- Passes a laser beam of numerical aperture 0.20 and catches what lies outside it, out to 0.30: about 40 W.
- Datum: the barrel's seat behind the part. The fibre ends 35.6 mm ahead of it, on the axis.
- The barrel's bore is 44 mm. Its seat takes the heat.
- A cover glass, 25 x 2 mm, is pressed against the part's back by an O-ring.
- A front stop lies on the part's front, with a 1.2 mm brim and a hollow 27 mm wide and 4.8 mm deep that absorbs light.
- Three M3 x 10 screws at radius 18.3 (60°, 180°, 300°) hold both stops and need 5 mm of thread in the barrel.
- Purge air arrives through three 3.4 mm holes at radius 18.3 (0°, 120°, 240°) and must sweep the glass.
- 500 a year.

Forty watts on a small part must reach the barrel quickly, so it is copper, turned, drilled and slotted, and blackened to absorb light.

The plate is 3.5 mm thick, within the 3.8 mm that the screws allow. Its back presses on roughly 800 mm² of the barrel.

A cone stands 3.5 mm ahead of the plate, inside the front stop's hollow. Its slope of about 47 degrees throws clipped light sideways into that hollow and not back at the fibre. The hole at its tip is 12 mm. Its 0.4 mm land ends 29.0 mm from the fibre, where the wanted beam's radius is 29.0 × 0.204 = 5.92 mm, so the beam clears it. Behind the land the hole opens to 19 mm, away from the spreading beam.

Three 3 mm holes take the air through. From them, slots 2 mm deep in the back lead it inward across the glass.

CAD program (OpenSCAD, mm):

```openscad
// Rear stop. z = 0 is the plate's front, and z points the way the light goes: the barrel's seat is at z = 3.5.

$fn = 192;

EDGE = 0.3;  // broken edges
LEAD = 0.5;  // lead-in chamfers
SPIGOT_D = 44;
WEB_BORE_D = 19;  // the hole's width at the back
STOP_PLAY = 0.08;
STOP_LAND = 0.4;
REAR_STOP_T = 3.5;
CONE_L = 3.5;
CONE_BASE_D = 20;
CONE_TIP_D = 12.6;
REAR_HOLE_D = 12;
STOP_SCREWS = 3;
STOP_SCREW_R = 18.3;
STOP_SCREW_START = 60;
GAS_HOLE_D = 3;  // between the screws; slots in the rear stop's back blow across the glass
GAS_SLOT_DEPTH = 2;
M3_HOLE_D = 3.4;
eps = 0.01;

d = SPIGOT_D - STOP_PLAY;

// Repeats its children around z, starting at an angle.
module polar(count, start = 0) {
    for (k = [0 : count - 1])
        rotate([0, 0, start + 360 * k / count])
            children();
}

// The plate and its cone, bored and chamfered.
module turned_body() {
    rotate_extrude()
        polygon([
            [REAR_HOLE_D / 2, -CONE_L],
            [CONE_TIP_D / 2, -CONE_L],
            [CONE_BASE_D / 2, 0],
            [d / 2 - EDGE, 0],
            [d / 2, EDGE],
            [d / 2, REAR_STOP_T - LEAD],
            [d / 2 - LEAD, REAR_STOP_T],
            [WEB_BORE_D / 2, REAR_STOP_T],
            [REAR_HOLE_D / 2, STOP_LAND - CONE_L]
        ]);
}

module through_hole(hole_d) {
    translate([STOP_SCREW_R, 0, -eps])
        cylinder(d = hole_d, h = REAR_STOP_T + 2 * eps);
}

module gas_slot() {
    translate([REAR_HOLE_D / 2, -GAS_HOLE_D / 2, REAR_STOP_T - GAS_SLOT_DEPTH])
        cube([STOP_SCREW_R - REAR_HOLE_D / 2, GAS_HOLE_D, GAS_SLOT_DEPTH + eps]);
}

difference() {
    turned_body();
    polar(STOP_SCREWS, STOP_SCREW_START)
        through_hole(M3_HOLE_D);
    polar(STOP_SCREWS) {
        through_hole(GAS_HOLE_D);
        gas_slot();
    }
}
```
